Twelve of these a year hold up the cable trough of a seabed trencher, which hangs from one upright frame plate on its left and must stay open on its right. Taking the middle of the trough's upper face as datum, the frame plate's face is 315 mm to the left, the trough is 450 mm wide and 10 mm thick, and its left wall rises 400 mm with its outer face 225 mm to the left; openings in the frame plate start 320 mm above the datum. At the rearmost of each machine's six supports the left wall rises only 288 mm, and the frame plate ends 137 mm below the datum. One support may have to carry 2 t of cable lying as far as 90 mm right of the middle, in sea water.

This is a cantilever that can only be fixed on the left. I cut it from 20 mm S355 plate as an L: a foot under the trough, and an upright that fills the 90 mm between frame plate and trough wall.

The upright reaches 280 mm above the datum, 40 mm short of the frame's openings. With the foot's root it gives a weld 440 mm tall on the frame plate. At the rearmost support the root stands 23 mm below the frame plate's edge, and the weld is 417 mm tall.

The foot is 150 mm deep where it passes under the left wall and tapers to 50 mm at the free edge, as the moment does. With 19.6 kN at 90 mm right of the middle, the moment at the left wall is 19.6 x 0.315 = 6.2 kN m. On 20 x 150 mm that is 82 MPa, without counting the trough plate. The lower corner at the tip is rounded to 30 mm.

CAD program (CadQuery, mm):

```python
"""Trough rib."""

import cadquery as cq

SPINE_X = 315
WAY_T = 10
WAY_HALF = 225
TROUGH_RIB_T = 20
TROUGH_RIB_DEPTHS = (160, 60)
TROUGH_RIB_H = 280

root, tip = TROUGH_RIB_DEPTHS

# it reaches from the frame plate under the trough
rib = (
    cq.Workplane("XZ")
    .polyline([
        (-SPINE_X, -root),
        (-WAY_HALF, -root),
        (WAY_HALF, -tip),
        (WAY_HALF, -WAY_T),
        (-WAY_HALF, -WAY_T),
        (-WAY_HALF, TROUGH_RIB_H),
        (-SPINE_X, TROUGH_RIB_H),
    ])
    .close()
    .extrude(TROUGH_RIB_T / 2, both=True)
    .faces(">X")
    .edges("<Z")
    .fillet(30)
)

result = rib
```
